A free-running front wheel of a toy tank turns on this fixed axle, 200,000 of which are needed a year. Distances are from the tank's middle plane, outward along the axle. The chassis offers a pocket 9.1 mm wide from 27.85 to 29.45 mm, open upward, and the hull closes round the axle with a 7.1 mm hole out to 31.5 mm. A bush of 7.2 mm bore supports it from 33.6 to 37.8 mm. The ABS wheel's bore tapers from 7.05 mm at 38 to 6.84 mm at 46.8, then passes a floor with a 5.8 mm hole that ends at 48.1 mm. A 2.3 × 14 mm screw with a 7.6 mm washer head keeps the wheel on, but must not clamp it. The wheel turns at up to 920 rpm, and a landing loads it with 229 N at 43 mm.

The wheel rubs on this part all the time, so it is acetal, which runs well against ABS.

A square foot, 9 × 9 × 1.5 mm, drops into the chassis pocket and stops the stub from turning or pulling out. The shaft is 7 mm at the hull and tapers slightly, following the draft of the wheel's bore, with about 0.2 mm of play all along. Its last 2 mm narrow to a 5.4 mm neck that passes the wheel's floor and ends at 48.3 mm. The screw's head stops there, 0.2 mm beyond the wheel's seat, so the wheel stays free however tight the screw is.

The landing bends the shaft most at the bush: 229 × 7.3 mm / 32 mm³ = 52 MPa, against about 65 for acetal. The screw reaches 34.3 mm, inside the bush, and stiffens that section. Core pins from both ends hollow the stub, which keeps the wall even.

The model, in build123d:

```python
"""Idler stub. z is the distance from the tank's middle. The wheel's screw bottoms on its end, and leaves the wheel free."""

import math
from build123d import *

DRAFT, SLIGHT = 1, 0.7              # degrees of draft on walls, and on ribs, bosses and in bores
PLAY = 0.2                          # of running fits
WIDTH = 105
WHEEL_W = 19
WHEEL_Y = (WIDTH - WHEEL_W) / 2
IDLER_SEAT = 5.1
SHAFT_D = 7
WHEEL_SCREW_D = 2.3
WHEEL_SCREW_L, WHEEL_SCREW_GRIP = 14, 9     # it reaches into the bush, as the axle's steel core
STUB_KEY, STUB_KEY_Y = 9, (27.9, 29.4)  # the idler stub's square foot
STUB_NECK = 5.4                     # its end, which passes the floor of the wheel's well
HULL_Y = 31.5


def slope(degrees):
    return math.tan(math.radians(degrees))


def rectangle(x0, x1, y0, y1):
    return [(x0, y0), (x1, y0), (x1, y1), (x0, y1)]


def inset(corners, by):
    """The outline with every side moved inward."""
    points = [Vector(*c) for c in corners]
    way = math.copysign(1, sum(a.cross(b).Z for a, b in zip(points, points[1:] + points[:1])))
    normals = [Vector(0, 0, way).cross(b - a).normalized() for a, b in zip(points, points[1:] + points[:1])]
    moved = [p + (m + n) * (by / (1 + m.dot(n))) for p, m, n in zip(points, normals[-1:] + normals[:-1], normals)]
    return [(p.X, p.Y) for p in moved]


def outline(corners, plane=Plane.XY, radius=0):
    """A closed wire on a plane. radius: one for all corners, or one for each."""
    points = [plane.from_local_coords(c) for c in corners]
    radii = radius if isinstance(radius, (list, tuple)) else [radius] * len(points)
    bends = []
    for before, p, after, r in zip(points[-1:] + points[:-1], points, points[1:] + points[:1], radii):
        a, b = (before - p).normalized(), (after - p).normalized()
        half = math.radians(a.get_angle(b)) / 2
        bends.append((p + a * (r / math.tan(half)), p + (a + b).normalized() * (r / math.sin(half) - r), p + b * (r / math.tan(half))) if r else (p,))
    edges = []
    for bend, following in zip(bends, bends[1:] + bends[:1]):
        if len(bend) > 1:
            edges.append(Edge.make_three_point_arc(*bend))
        edges.append(Edge.make_line(bend[-1], following[0]))
    return Wire(edges)


def prism(corners, start, end, draft=DRAFT, radius=0, plane=Plane.XY):
    """An outline drawn from start to end along the plane's normal; it narrows on the way by the draft."""
    lean = abs(end - start) * slope(draft)
    far = [r and max(r - lean, 0.2) for r in radius] if isinstance(radius, (list, tuple)) else radius and max(radius - lean, 0.2)
    return Solid.make_loft([outline(corners, plane.offset(start), radius), outline(inset(corners, lean), plane.offset(end), far)], ruled=True)


def post(at, start, end, d, draft=SLIGHT, plane=Plane.XY):
    """A round post or core pin, d across at its end and wider toward its start by the draft."""
    foot = Plane(plane.from_local_coords((*at, start)), plane.x_dir, plane.z_dir * math.copysign(1, end - start))
    length = abs(end - start)
    return Solid.make_cone(d / 2 + length * slope(draft), d / 2, length, foot) if draft else Solid.make_cylinder(d / 2, length, foot)


def turned(profile):
    """A solid of revolution about z from (r, z) corners."""
    return Solid.revolve(Face(outline(profile, Plane.XZ)), 360, Axis.Z)


STUB_END = WHEEL_Y + IDLER_SEAT + PLAY
STUB_STEP = STUB_END - 2                            # where its neck begins
STUB_STEP_D = SHAFT_D - 2 * (STUB_STEP - HULL_Y) * slope(SLIGHT)


def axle_core(seat):
    """The hole for a wheel's screw whose head lies at that height; it bites with its last 9 mm only."""
    tip = seat - WHEEL_SCREW_L
    return [post((0, 0), seat, tip + WHEEL_SCREW_GRIP, WHEEL_SCREW_D + 0.1), post((0, 0), seat, tip - 1, WHEEL_SCREW_D * 0.74, DRAFT * 0.55)]


r, neck = STUB_STEP_D / 2, STUB_NECK / 2
with BuildPart() as stub:
    add(prism(rectangle(-STUB_KEY / 2, STUB_KEY / 2, -STUB_KEY / 2, STUB_KEY / 2), *STUB_KEY_Y, 0, 0.5))
    add(turned([(0, STUB_KEY_Y[1]), (SHAFT_D / 2, STUB_KEY_Y[1]), (SHAFT_D / 2, HULL_Y), (r, STUB_STEP - r + neck), (neck, STUB_STEP),
                (neck, STUB_END - 0.3), (neck - 0.3, STUB_END), (0, STUB_END)]))
    add([*axle_core(STUB_END), post((0, 0), STUB_KEY_Y[0], STUB_END - WHEEL_SCREW_L - 0.6, 2.6)], mode=Mode.SUBTRACT)

result = stub.part
```
